- Top member of a glazed door leaf 40 mm thick, welded between two uprights 632 mm apart. 300 a year.
- Datum: x = 0 midway between the uprights, positive toward the hinges; depths are measured down from the leaf's top edge.
- Glass below: 5 mm thick, seated 6 mm deep in the underside, with a 3 mm wedge on each face. To fit it, its top edge is first pushed about 60 mm up into this member.
- Outer face: door closer on four M5 screws, x = 128 and 288, depths 15 and 37.
- Inner face: magnetic lock's plate on one M6 screw at x = -215, depth 33.5, with 4 mm guide pins at x = -260 and -170. Pull 1800 N. Tapped plates welded inside take both sets of screws.
- Top edge: a snap-in magnet for a 9.6 mm hole at x = -160, mid-thickness.
- Wiped with 70% isopropanol.

The glass needs 60 mm of hollow above it while it is being fitted, so this has to be a tube. I saw 632 mm of 304 tube, 40 x 90 with a 1.2 mm wall. It leaves nearly 30 mm above the glass at its highest, and has room for the tapped plates, which go in through the open ends.

A slot 11 mm wide runs along the whole underside: 5 mm of glass and two 3 mm wedges.

The 1.2 mm wall is too thin to hold threads against 1800 N, so it has only clearance holes, and the plates behind carry the load. These are 5.5 mm for the closer and 6.6 mm for the lock. The guide pins get 6 mm holes, so the lock's plate can rock to meet the magnet but not turn. Each hole goes through one wall only, so none comes out on the opposite face.

CAD program (FreeCAD, mm):

```python
"""Exit top rail. The origin is its middle: z = 0 lies 45 below the leaf's top edge, and y points to the outer face."""

import FreeCAD as App
import Part
from FreeCAD import Vector

SHEET = 1.2  # the tube's wall
PLATE = 3  # reach of the hole cutters to each side of a face
CLEAR = {3: 3.4, 4: 4.5, 5: 5.5, 6: 6.6, 12: 14}  # screw holes
FRAME_W, FRAME_H, FRAME_Z = 868, 2035, 9
FRAME_FACE = 38
TUBE_R = 2
OPENING_W, OPENING_H = FRAME_W - 2 * FRAME_FACE, FRAME_H - 2 * FRAME_FACE
DOOR_Z = FRAME_Z + FRAME_H / 2  # middle of frame and leaf
STOP_FACE = 15
DOOR_GAP, STILE_GAP = 3, 5  # over and under the leaf, and beside it
LEAF_W, LEAF_H, LEAF_T = OPENING_W - 2 * STILE_GAP, OPENING_H - 2 * DOOR_GAP, 40
LEAF_TOP = DOOR_Z + LEAF_H / 2
STILE_W = 75
RAIL_H = 90
LIGHT_W = LEAF_W - 2 * STILE_W
TOP_RAIL_Z = LEAF_TOP - RAIL_H / 2
GLASS_SLOT = 11
CLOSER_X, CLOSER_Z = 208, 1977
CLOSER_HOLES = [(x, z) for x in (-80, 80) for z in (-11, 11)]
LOCK_X = -215
LOCK_H = 35
LOCK_PAD_T = 4
GUIDE_PIN_XS = (-45, 45)
GUIDE_HOLE = 6
LOCK_Z = DOOR_Z + OPENING_H / 2 - STOP_FACE - LOCK_PAD_T - LOCK_H / 2
REED_X = -160
REED_HOLE = 9.6


def bar(w, h, r=0):
    """Bar along x, centred on the origin, its long edges rounded."""
    box = Part.makeBox(LIGHT_W, w, h, Vector(-LIGHT_W / 2, -w / 2, -h / 2))
    if r:
        box = box.makeFillet(r, [e for e in box.Edges if e.BoundBox.XLength > LIGHT_W / 2])
    return box


def holes(points, d, axis, depth=PLATE):
    """Round holes, reaching depth to both sides of the points."""
    return [Part.makeCylinder(d / 2, 2 * depth, p - axis * depth, axis) for p in points]


def rail(height, wall=SHEET):
    inside = bar(LEAF_T - 2 * wall, height - 2 * wall, TUBE_R - wall)
    return bar(LEAF_T, height, TUBE_R).cut(inside)


def glass_slot(side):
    """Along a rail's top (1) or bottom (-1) wall."""
    return bar(GLASS_SLOT, 4 * SHEET).translated(Vector(0, 0, side * RAIL_H / 2))


end = 1
Y, Z = Vector(0, 1, 0), Vector(0, 0, 1)
closer_y = end * LEAF_T / 2
lock_y = -end * LEAF_T / 2

cuts = [glass_slot(-1)]
cuts += holes([Vector(CLOSER_X + x, closer_y, CLOSER_Z + z - TOP_RAIL_Z) for x, z in CLOSER_HOLES], CLEAR[5], Y)
cuts += holes([Vector(LOCK_X, lock_y, LOCK_Z - TOP_RAIL_Z)], CLEAR[6], Y)
cuts += holes([Vector(LOCK_X + x, lock_y, LOCK_Z - TOP_RAIL_Z) for x in GUIDE_PIN_XS], GUIDE_HOLE, Y)
cuts += holes([Vector(REED_X, 0, RAIL_H / 2)], REED_HOLE, Z)

result = rail(RAIL_H).cut(cuts)
Part.show(result)
```
